The body is the pressure housing of a DN50 hand-operated gate valve for water and sewage, 16 bar, tested at 24; 5,000 a year. All sizes run from the point where bore and stem axes cross. Pipe flanges meet it at ±75 mm: rim 165, raised face 99 x 3, four 19 mm holes on a 125 circle at 45°. A bonnet lies flat on it at 98 mm up, held by four M10 screws at ±42 across and ±28 along the bore that reach 15 mm in; its gasket follows an 88 x 56 line with 24 mm corners.

A rubber-faced wedge shuts on the bore's floor at radius 26 and on two faces 19.5 mm out at the axis, leaning out 6° upward; squeeze it 1 to 1.3 mm. It rises 53 mm, is 46 thick at most, and is guided by tongues 14 thick, 1 to 51 up, tips at ±39, with 1 mm of play and a 3.1 kN push along the bore.

Pressure, odd hollows and this volume point to sand-cast ductile iron with one core, coated with 0.25 mm of epoxy. The mould parts through the bore and stem axes, so the backs of the flanges have 1.2° of draft from there.

The seats stand 18.5 mm from the middle and lean 6°, and the floor has the bore's own 25 mm radius. With the coat, the rubber is squeezed 1.25 mm and no pocket is left. Seat edges are rounded at 2 mm so that they don't cut the rubber.

Two ribs each side leave a channel of 15.5 mm, 15 when coated, which gives the 14 mm tongues their play. Seats and ribs stay as cast; flanges, joint and holes are machined.

Walls are about 6.5 mm. A flat strip as wide as the 80 mm chamber, clamped at its edges, would see 2.4 × 80² / (2 × 6.5²) = 182 MPa at the shell test; the rounded corners help. Thick bands under the joint hold the M10 threads, tapped 18 mm deep.

The model, in FreeCAD:

```python
"""Body."""

import FreeCAD as App
import Part
from FreeCAD import Vector
from math import cos, pi, radians, sin, tan

LENGTH, FLANGE_D = 150, 165
FLANGE_T, FLANGE_BLEND = 16, 8
FACE_D, FACE_H = 99, 3
FACE_GROOVES, FACE_GROOVE_DEPTH = (36.5, 42), 0.3
FACE_GROOVE_R, FACE_GROOVE_SLOPE = 0.8, 3  # the grooves have the form of the facing tool's tip
BOLT_CIRCLE, BOLT_HOLE = 125, 19
MOUTH_D = 58
BORE_D, THROAT, SEAT_R = 50, 25, 2  # the straight bore under the wedge, half its length, its edge at the seats
WALL, DRAFT = 6.5, 1.2
JOINT, LIP_T, BAND_Z = 98, 9, 71
CHEST_X, CHEST_Y, CHEST_R = 46.5, 25, 8
SCREW_X, SCREW_Y, LIP_R, BAND_R, CROWN = 42, 28, 13, 9, 1.5
SEAT_Y, SEAT_SLOPE, FLANK = 18.5, 6, 40  # half the gap between the seats at the axis, and two angles
ROOM_X, ROOM_Y, ROOM_R = 40, 24, 20  # wedge chamber
GUIDE_X, GUIDE_GAP, GUIDE_T = 33, 15.5, 5  # ribs either side of the wedge's shoes
SCREW_D = 10
SCREW_PITCH = 1.5
TAP_DEPTH = 18
DRILL_DEPTH = 21
AXIS = FLANGE_D / 2
SCREWS = [(x, y) for x in (-SCREW_X, SCREW_X) for y in (-SCREW_Y, SCREW_Y)]
X, Y, Z = Vector(1, 0, 0), Vector(0, 1, 0), Vector(0, 0, 1)


def rise(run, angle):
    return run * tan(radians(angle))


def turned(points, axis=Z):
    """A body of revolution from its (radius, height) corners."""
    corners = [X * r + axis * h for r, h in points]
    return Part.Face(Part.makePolygon(corners + corners[:1])).revolve(Vector(), axis, 360)


def prism(points, axis):
    """A profile run right through the valve, to trim with."""
    face = Part.Face(Part.makePolygon(points + points[:1]))
    return face.translated(axis * -LENGTH).extrude(axis * (2 * LENGTH))


def outlined(curves):
    """The face inside a closed row of curves."""
    return Part.Face(Part.Wire([c.toShape() for c in curves]))


def meeting(part, a, b):
    """The edges of part along which the surfaces of a and b meet."""
    edges = []
    for e in part.Edges:
        middle = Part.Vertex(e.valueAt((e.FirstParameter + e.LastParameter) / 2))
        if all(middle.distToShape(s.Shells[0])[0] < 0.01 for s in (a, b)):
            edges.append(e)
    return edges


def tapped(d, depth, pilot, pilot_depth):
    """A blind tapped hole down from z = 0, with the drill's point."""
    return turned([(0, 0), (d / 2, 0), (d / 2, -depth), (pilot / 2, -depth), (pilot / 2, -pilot_depth), (0, -pilot_depth - rise(pilot / 2, 20))])


def joint_bar(r):
    """An upright bar with the barrel-shaped outline of the bonnet joint, r outside the screws."""
    x, y = SCREW_X + r, SCREW_Y + r
    curves = []
    for k in (1, -1):
        corner = Vector(k * (x - CROWN), k * (y - CROWN / 4), 0)
        crown = Vector(0, k * (y + CROWN), 0)
        across = Vector(-corner.x, corner.y, 0)
        curves += [Part.LineSegment(corner, crown), Part.LineSegment(crown, across),
                   Part.Arc(across, Vector(-k * (x + CROWN), 0, 0), corner * -1)]
    bar = outlined(curves).extrude(Z * JOINT)
    return bar.makeFillet(r, [e for e in bar.Edges if e.BoundBox.ZLength > 1 and abs(e.CenterOfMass.x) > 1])


def vee_outline(r, half, top, knee_r):
    """Seen along the bore: a floor of radius r, two flanks that leave it on a tangent, upright sides."""
    s, c = sin(radians(FLANK)), cos(radians(FLANK))
    knee = (half * s - r) / c
    turn = radians(90 - FLANK) / 2
    t = knee_r * tan(turn)
    right = [Vector(x, 0, z) for x, z in (
        (r * s, -r * c),
        (half - t * c, knee - t * s),
        (half - knee_r + knee_r * cos(turn), knee + t - knee_r * sin(turn)),
        (half, knee + t),
        (half, top))]
    left = [Vector(-p.x, 0, p.z) for p in right]
    return outlined([
        Part.Arc(left[0], Vector(0, 0, -r), right[0]),
        Part.LineSegment(right[0], right[1]),
        Part.Arc(right[1], right[2], right[3]),
        Part.LineSegment(right[3], right[4]),
        Part.LineSegment(right[4], left[4]),
        Part.LineSegment(left[4], left[3]),
        Part.Arc(left[3], left[2], left[1]),
        Part.LineSegment(left[1], left[0])])


def between_seats():
    """The taper between the two seats."""
    side = [(SEAT_Y + rise(z, SEAT_SLOPE), z) for z in (-BORE_D, 2 * JOINT)]
    return prism([Vector(0, y, z) for y, z in side + [(-y, z) for y, z in side[::-1]]], X)


def flange_profile():
    """(radius, distance from the valve's middle) over a flange's turned faces, from the raised face to the back."""
    end, back = LENGTH / 2, LENGTH / 2 - FLANGE_T
    return [(FACE_D / 2, end), (FACE_D / 2 + 2, end - FACE_H), (AXIS - 1, end - FACE_H), (AXIS, end - FACE_H - 1),
            (AXIS, back + 1.5), (AXIS - 2, back - 2.5)]


def pipe_end():
    """A flange and its neck. The body's mould parts at x = 0, so the flange's back has draft from there."""
    end, r = LENGTH / 2, BORE_D / 2 + WALL
    ridge = end - FLANGE_T - rise(BOLT_CIRCLE / 2 * sin(pi / 4), DRAFT)
    edge = ridge + rise(FLANGE_D, DRAFT)
    rim = flange_profile()
    flange = turned([(0, end), *rim, (0, rim[-1][1])], Y)
    flange = flange.cut(prism([Vector(0, ridge, 0), Vector(FLANGE_D, edge, 0), Vector(FLANGE_D, 0, 0),
                               Vector(-FLANGE_D, 0, 0), Vector(-FLANGE_D, edge, 0)], Z))
    neck = turned([(0, 0), (r, 0), (r, THROAT - WALL), (MOUTH_D / 2 + WALL, rim[3][1]), (0, rim[3][1])], Y)
    part = flange.fuse(neck)
    return part.makeFillet(FLANGE_BLEND, meeting(part, flange, neck))


def chest():
    """The outside of the wedge chamber, which narrows with the seats."""
    sections = []
    for z in (-BORE_D, JOINT - 1):
        y = CHEST_Y + rise(z, SEAT_SLOPE)
        edge = y - rise(AXIS, DRAFT)
        corners = [Vector(0, y, z), Vector(-AXIS, edge, z), Vector(-AXIS, -edge, z),
                   Vector(0, -y, z), Vector(AXIS, -edge, z), Vector(AXIS, edge, z)]
        sections.append(Part.makePolygon(corners + corners[:1]))
    vee = vee_outline(BORE_D / 2 + WALL + 1.5, CHEST_X, JOINT, 12)
    part = Part.makeLoft(sections, True, True).common(vee.translated(Y * -AXIS).extrude(Y * (2 * AXIS)))
    rims = []
    for e in part.Edges:
        b = e.BoundBox
        if b.YLength < CHEST_Y and b.ZMin < BAND_Z and max(b.XMax, -b.XMin) > 1:
            rims.append(e)
    return part.makeFillet(CHEST_R, rims)


def ledge(bar, low, top, edge):
    """A ledge round the chamber, whose underside has draft from x = 0."""
    half = bar.translated(Z * (top - JOINT)).common(prism([
        Vector(0, 0, low), Vector(LENGTH, 0, low + rise(LENGTH, DRAFT)),
        Vector(LENGTH, 0, 2 * JOINT), Vector(0, 0, 2 * JOINT)], Y))
    underside = min(half.Faces, key=lambda f: f.CenterOfMass.z)
    half = half.makeFillet(edge, [e for e in underside.Edges if e.BoundBox.XMax > 1])
    return half.fuse(half.mirror(Vector(), X)).removeSplitter()


def body_outside():
    near, far = Vector(SCREW_X, SCREW_Y, 0), Vector(-SCREW_X, SCREW_Y + 2 * CROWN, 0)
    along = (near - far) * (BAND_R / (near - far).Length)
    across = Vector(-along.y, along.x, 0)
    bar = outlined([
        Part.LineSegment(far + across, near + across),
        Part.Arc(near + across, near + along, near - across),
        Part.LineSegment(near - across, far - across),
        Part.Arc(far - across, far - along, far + across)]).extrude(Z * JOINT)
    band, end = ledge(bar, BAND_Z, JOINT - 1, 3), pipe_end()  # the bands carry the tapped holes
    core = chest()

    rim = ledge(joint_bar(LIP_R), JOINT - LIP_T, JOINT, 2)
    lip = core.fuse(rim)
    lip = lip.makeFillet(2.5, meeting(lip, core, rim))
    lip = lip.common(Part.makeBox(LENGTH, LENGTH, JOINT, Vector(-LENGTH / 2, -LENGTH / 2, JOINT - 2 * LIP_T)))

    ends = end.fuse(end.mirror(Vector(), Y))
    part = ends.fuse(core)
    part = part.makeFillet(4, meeting(part, ends, core))

    bands = [band, band.mirror(Vector(), Y)]
    banded = part.fuse(bands).removeSplitter()
    corners = [e for b in bands for e in meeting(banded, part, b) if e.BoundBox.ZMin < JOINT - 2]
    banded = banded.makeFillet(2, corners)
    return banded.fuse(lip).removeSplitter()


def rounded_bar(length, width, r, x=0, y=0):
    """An upright bar through the wedge chamber, with rounded corners."""
    height = BORE_D + JOINT
    bar = Part.makeBox(length, width, height, Vector(x - length / 2, y - width / 2, -BORE_D))
    return bar.makeFillet(r, [e for e in bar.Edges if e.BoundBox.ZLength > height - 1])


def waterway():
    """Bore and wedge chamber, with a channel each side for the wedge's shoes."""
    half = [(BORE_D / 2, THROAT), (MOUTH_D / 2, LENGTH / 2), (MOUTH_D / 2, LENGTH / 2 + 1), (0, LENGTH / 2 + 1)]
    bore = turned([(r, -y) for r, y in half[::-1]] + half, Y)
    guides = [rounded_bar(2 * GUIDE_T, GUIDE_T, 1, x, y)
              for x in (-GUIDE_X - GUIDE_T, GUIDE_X + GUIDE_T)
              for y in (-(GUIDE_GAP + GUIDE_T) / 2, (GUIDE_GAP + GUIDE_T) / 2)]
    room = rounded_bar(2 * ROOM_X, 2 * ROOM_Y, ROOM_R).cut(guides).common(between_seats())
    part = room.fuse(bore)
    part = part.makeFillet(SEAT_R, meeting(part, room, bore))
    vee = vee_outline(BORE_D / 2, ROOM_X, 2 * JOINT, 5)
    part = part.common(vee.translated(Y * -THROAT).extrude(Y * (2 * THROAT)))
    return part.fuse(bore)


def face_groove(r):
    """A ring in the raised face, down from z = 0, that keys the pipe's gasket."""
    top = FACE_GROOVE_R - FACE_GROOVE_DEPTH
    start, bottom = Vector(r - FACE_GROOVE_R, 0, top), Vector(r, 0, -FACE_GROOVE_DEPTH)
    middle = Vector(r - FACE_GROOVE_R * cos(pi / 4), 0, top - FACE_GROOVE_R * sin(pi / 4))
    outer = Vector(r + FACE_GROOVE_R / rise(1, FACE_GROOVE_SLOPE), 0, top)
    profile = outlined([Part.Arc(start, middle, bottom), Part.LineSegment(bottom, outer), Part.LineSegment(outer, start)])
    return profile.revolve(Vector(), Z, 360)


hole = tapped(SCREW_D, TAP_DEPTH, SCREW_D - SCREW_PITCH, DRILL_DEPTH)
part = body_outside().cut(waterway())
for side in (-1, 1):
    flange_face = App.Placement(Vector(0, side * LENGTH / 2, 0), App.Rotation(Z, Y * side)).toMatrix()
    for r in FACE_GROOVES:
        part = part.cut(face_groove(r).transformed(flange_face))
    bolts = []
    for angle in (45, 135, 225, 315):
        a = radians(angle)
        foot = Vector(BOLT_CIRCLE / 2 * cos(a), BOLT_CIRCLE / 2 * sin(a), -FLANGE_T - 2)
        bolts.append(Part.makeCylinder(BOLT_HOLE / 2, FLANGE_T + 2, foot).transformed(flange_face))
    part = part.cut(bolts)
part = part.cut([hole.translated(Vector(x, y, JOINT)) for x, y in SCREWS])

result = part
Part.show(result)
```
